Four identical bearing units carry the wheels and the steering of a small field machine. Needed: the stationary body of that unit, 240 a year.

All distances run outward from the mounting face.
- Mounting: an 8 mm plate with an 80.3 mm hole and six M8 threads on a 106 mm circle. Nothing may stand out behind the plate.
- Bearings: two taper roller bearings 35 × 62 × 18, back to back. Their cups are 14 mm wide and need 14 mm between them, from 21 to 35 mm.
- Seals: one 50 × 62 × 7 at each end, outside the bearings.
- A hub flange turns with its back at 65 mm.
- Loads: 1,750 N at 90 mm out on a wheel; a tilting moment of 1,265 N m at the steering.
- Mud, dust and wash water.

Both cups must lie on one axis, so this is a lathe part. I turn it from C45 hollow bar, which saves drilling out the core.

Cup and seal share the 62 mm size, so each end is one plain bore, 27 mm deep and turned to 61.97 for a tight fit. Between the bores stays a 56 mm shoulder, 14 mm wide, which spaces the cups. The body is 86 mm outside, so 12 mm of wall backs the cups. It ends at 62 mm, 3 mm short of the turning flange.

A 79.9 mm rim, 6 mm long, centres the body in the plate and stays within its thickness. The flange is 124 × 12 mm with six 9 mm holes. Under the tilting moment the most loaded screw pulls 4 × 1,265 / (6 × 0.106) = 8 kN, which an M8 holds. The seats are masked when the body is coated.

The part in FreeCAD (millimetres):

```python
"""Bearing housing."""

import FreeCAD as App
import Part
from FreeCAD import Vector
from math import cos, radians, sin

CLEAR = {3: 3.4, 4: 4.5, 5: 5.5, 6: 6.6, 8: 9, 10: 11, 12: 13.5}
FLANGE_D = 124
FLANGE_T = 12
PILOT_D = 80
HOUSING_PCD = 106
HOUSING_SCREWS = 6
BEARING_D = 62
HOUSING_BACK, INNER_SEAT, OUTER_SEAT, HOUSING_END = -6, 21, 35, 62
HOUSING_OUT = [(PILOT_D - 0.1, HOUSING_BACK), (FLANGE_D, 0), (86, FLANGE_T), HOUSING_END]  # (diameter, from z), ..., end
CUP_SEAT = BEARING_D - 0.03  # N7
HOUSING_IN = [(CUP_SEAT, HOUSING_BACK), (56, INNER_SEAT), (CUP_SEAT, OUTER_SEAT), HOUSING_END]
UP = Vector(0, 0, 1)


def polar(r, angle):
    return r * cos(radians(angle)), r * sin(radians(angle))


def circle_of(diameter, count, start=0):
    return [polar(diameter / 2, start + 360 * k / count) for k in range(count)]


def stepped(steps, bore=False, edge=0.5):
    """The line (r, z) of a stepped shaft or bore, with its outside corners chamfered."""
    *runs, end = steps
    side, line = -1 if bore else 1, []
    for k, (d, start) in enumerate(runs):
        stop = runs[k + 1][1] if k + 1 < len(runs) else end
        proud = lambda j: not 0 <= j < len(runs) or side * (d - runs[j][0]) > 0
        line += [(d / 2 - side * edge, start), (d / 2, start + edge)] if proud(k - 1) else [(d / 2, start)]
        line += [(d / 2, stop - edge), (d / 2 - side * edge, stop)] if proud(k + 1) else [(d / 2, stop)]
    return line


def turned(outside, inside, edge=0.5):
    """A round piece, revolved about z from half its section."""
    line = stepped(outside, edge=edge) + stepped(inside, True, edge)[::-1]
    points = [Vector(r, 0, z) for r, z in line]
    section = Part.Face(Part.makePolygon(points + points[:1]))
    return section.revolve(Vector(0, 0, 0), UP, 360)


def through(shape, d, points, reach=100):
    """Holes along z through a flat piece."""
    return shape.cut([Part.makeCylinder(d / 2, 2 * reach, Vector(x, y, -reach), UP) for x, y in points])


HOUSING_HOLES = circle_of(HOUSING_PCD, HOUSING_SCREWS)

part = turned(HOUSING_OUT, HOUSING_IN)
part = through(part, CLEAR[8], HOUSING_HOLES)

result = part
Part.show(result)
```
